A dessert kiosk doses dry toppings with a screw. This body connects bin, screw and spout.

Datum: spout axis on the shelf's top; y rearward, in mm.
- Screw: 24 diameter, axis 22 high, inserted from the rear. Its 8 mm nose lies from y = -1 to -22.
- The flight starts at y = 82 and ends over the spout.
- Drive plate at y = 120, with screw holes at x = ±26 on the axis. Two screw heads, 7.6 x 2.2, project forward at x = ±15, 13 below the axis.
- Bin plug: 39.8 diameter, 11.5 long, from above.
- Spout: 22 bore, with a rim 30 x 2 resting on the shelf.
- Shelf holes for M5 at (-24, 10) and (24, 95).
- Toppings heap at 30 degrees or steeper; none may run out at rest.
- Neighbouring units are 90 away.
- Food contact, washable; 600 a year.

Toppings must stay put when the screw stops, and the distance from inlet to spout does that. In a 25 mm bore, a heap at 30 degrees runs 25 / tan 30 = 43 mm. With the inlet 70 mm behind the spout, 47 mm of floor lie between the two openings.

I saw the body from acetal bar, 63.5 x 50.8 mm, to 143 mm and bore it. Acetal suits food and lets the steel nose run directly in an 8.2 mm hole, 10 mm long, in the front wall. The bore gives the flight 0.5 mm all round and is open at the rear, so the screw draws out for washing.

On top a 40 mm seat, 12 deep, locates the bin over a 24 mm inlet. Underneath, a recess of 30.5 x 2.1 takes the spout's rim, so the shelf traps it. Two shallow pockets at the rear clear the drive's screw heads. M4 and M5 threads are cut straight into the acetal.

The part in OpenSCAD (millimetres):

```openscad
// Feeder block.

$fn = 96;
eps = 0.01;

PITCH = [[3, 0.5], [4, 0.7], [5, 0.8], [6, 1], [8, 1.25]];
FEEDER = [63.5, 143, 50.8];
FEEDER_AXIS = 22;
FEEDER_REAR = 120;
FEEDER_INLET = 70;
FEEDER_FEET = [[-24, 10], [24, 95]];
FEEDER_SCREWS = [[-26, 0], [26, 0]];
SPOUT_BORE = 22;
SPOUT_RIM = 30;
AUGER_D = 24;

w = FEEDER[0];
length = FEEDER[1];
h = FEEDER[2];

// Holes down from the face at z = 0.
module drill(d, depth, at = [[0, 0]]) {
    for (p = at)
        translate([p[0], p[1], -depth])
            cylinder(d = d, h = depth + eps);
}

// Blind tapped holes, with the tap drill two pitches deeper.
module tap(m, depth, at) {
    pitch = lookup(m, PITCH);
    drill(m, depth, at);
    drill(m - pitch, depth + 2 * pitch, at);
}

// Places its children on the rear face, at the auger's axis, with y up.
module rear() {
    translate([0, FEEDER_REAR, FEEDER_AXIS])
        rotate([90, 0, 180])
            children();
}

module top() {
    translate([0, 0, h])
        children();
}

// Places its children on the underside, with x and y as seen from above.
module under() {
    mirror([0, 0, 1])
        children();
}

difference() {
    translate([-w / 2, FEEDER_REAR - length, 0])
        cube(FEEDER);

    rear() {
        drill(AUGER_D + 1, length - 10);
        drill(8.2, length + eps);  // the auger's nose runs here
        drill(9, 3, [[-15, -13], [15, -13]]);  // for the heads of the motor's screws
        tap(4, 12, FEEDER_SCREWS);
    }

    top() {
        drill(40, 12, [[0, FEEDER_INLET]]);
        drill(24, h - FEEDER_AXIS, [[0, FEEDER_INLET]]);
    }

    under() {
        drill(SPOUT_RIM + 0.5, 2.1);
        drill(SPOUT_BORE, FEEDER_AXIS);
        tap(5, 15, FEEDER_FEET);
    }
}
```
